A drone that lands with 35 kg under it needs something soft beneath the rear end of each landing skid. It is a wearing part, changed by the operator.

- Skid: straight 20 mm aluminium tube. Its rear end is free, and closed by a rubber plug with a head no wider than the tube.
- From the tube's end to the first clamp is 110 mm.
- The clamp's body reaches 13 mm below the tube's axis. The cushion must meet the ground first and give several millimetres before the clamp touches.
- Load: about 550 N in a level landing at 1 m/s.
- It must stay put on grass and gravel, and go on and off by hand.
- 400 a year, plus spares.

A length of firm foam tube, sawn square, is all this takes, and a worn one is cheap to replace.

The outside is 40 mm, so the foam reaches 20 mm below the axis and the clamp 13 mm. That gives 7 mm of squeeze before metal lands. The bore is 19.4 mm on a 20 mm tube, and this 0.6 mm of stretch holds the sleeve without glue. It is 109.5 mm long, which leaves 0.5 mm to the clamp.

Squeezed by 5 mm, half the foam under the tube, it meets the ground over a strip about 26.5 mm wide. The pressure is 550 / (109.5 x 26.5) = 0.19 MPa. I take the foam to bear 0.2 to 0.3 MPa at that squeeze. This is an estimate, so the chosen grade needs a drop test.

CAD program (CadQuery, mm):

```python
"""Heel sleeve."""

import cadquery as cq

TUBE_D = 20
SLEEVE_D = 40
HOOP_Y = 212
SKID_REAR = -335
BRACE_D = 16
CROSS_Y = 35
SKID_TEE = dict(ring=26, width=26, neck=25, reach=40, bore=TUBE_D, bolt=4, bolt_at=28)
BRACE_TEE = dict(ring=26, width=22, neck=20.5, reach=33, bore=BRACE_D, bolt=3, bolt_at=24)
SLEEVE_GAP, SLEEVE_GRIP = 0.5, 0.6
SLEEVE_WALL = (SLEEVE_D - TUBE_D + SLEEVE_GRIP) / 2
SLEEVES = dict(
    heel=(SKID_REAR, -HOOP_Y - SKID_TEE["width"] / 2 - SLEEVE_GAP),
    rear=(-HOOP_Y + SKID_TEE["width"] / 2 + SLEEVE_GAP, CROSS_Y - BRACE_TEE["width"] / 2 - SLEEVE_GAP),
    front=(CROSS_Y + BRACE_TEE["width"] / 2 + SLEEVE_GAP, HOOP_Y - SKID_TEE["width"] / 2 - SLEEVE_GAP),
)


def hollow_round(outside, wall, length):
    return (
        cq.Workplane("XY")
        .circle(outside / 2)
        .circle(outside / 2 - wall)
        .extrude(length)
    )


name = "heel"

start, end = SLEEVES[name]

result = hollow_round(SLEEVE_D, SLEEVE_WALL, end - start)
```
